The covers of a robot's leg are clamped from front and back against a square steel tube, 40 mm across with 2 mm walls. An M5 screw goes right through. Something has to keep the tube from being squeezed flat.

- The screw crosses the tube through the middle of both faces. The holes in the tube will be drilled to suit this part.
- The plastic blocks on both sides must bear on the tube's outer faces.
- Clamping force: up to 1 kN.
- Leads pass inside the tube, as near as 5 mm to the screw's axis, and must not meet the thread.
- It stays in the tube for good, and the tube is powder-coated afterwards.
- 240 a year.

A short tube round the screw carries the squeeze from one side to the other and covers the thread at the same time. I saw it from drawn S235 tube, which welds to the column without trouble.

The length is 40 mm, flush with both faces. Shorter, the squeeze would reach it only through the thin walls and the welds; longer, the plastic blocks would stand off the column.

The 6 mm bore gives the M5 screw 1 mm of play, enough for covers that are bonded by hand. With 8 mm outside the wall is 1 mm and the section 22 mm², so 1 kN makes 45 MPa. The outside stays 1 mm clear of the nearest lead.

There is nothing to turn or thread. After sawing the ends are only tumbled, so that no burr catches the screw or holds the blocks off.

The part in build123d (millimetres):

```python
"""Column sleeve."""

from build123d import *

PITCH = {2: 0.4, 3: 0.5, 4: 0.7, 5: 0.8, 6: 1, 8: 1.25}
COUNTERSINK = 9.4  # for ISO 10642 M4
PIN_SLOT = (0.6, 0.04)  # the slot for the second of two locating pins is so much longer and wider than the pin
COLUMN = 40


def sink(d, depth, *places):
    """Holes from each place down its -z."""
    with Locations(*places):
        Cylinder(d / 2, depth, align=(Align.CENTER, Align.CENTER, Align.MAX), mode=Mode.SUBTRACT)


def drilled(table):
    """Holes from rows of (kind, diameter, depth, places). kind: "drill", "sunk" (countersunk), "ream", "dowel" (reamed, blind), "tap" (through),
    "blind" (tapped, the drill going 3 pitches on) or "slot" (for a pin of that diameter, along the place's x)."""
    for kind, d, depth, places in table:
        sink(d, depth, *places)
        if kind == "slot":
            with BuildSketch(*places) as slots:
                SlotOverall(d + PIN_SLOT[0], d + PIN_SLOT[1])
            extrude(slots.sketch, -depth, mode=Mode.SUBTRACT)
        if kind == "blind":
            sink(d - PITCH[d], depth + 3 * PITCH[d], *places)
        if kind == "sunk":
            with Locations(*places):
                Cone(d / 2, COUNTERSINK / 2, (COUNTERSINK - d) / 2, align=(Align.CENTER, Align.CENTER, Align.MAX), mode=Mode.SUBTRACT)


def tube(bore, outside, length, edge=0.0):
    """The half section of a plain ring, with a lead-in on its outer edges."""
    r, R = bore / 2, outside / 2
    return [(r, 0), (R - edge, 0), (R, edge), (R, length - edge), (R - edge, length), (r, length)] if edge else [(r, 0), (R, 0), (R, length), (r, length)]


COLUMN_SLEEVE = (6, 8)  # bore, outside; takes the squeeze of the covers' screw
profile = tube(*COLUMN_SLEEVE, COLUMN)
holes = ()

with BuildPart() as piece:
    with BuildSketch(Plane.XZ):
        Polygon(*profile, align=None)
    revolve(axis=Axis.Z)
    drilled(holes)

result = piece.part
```
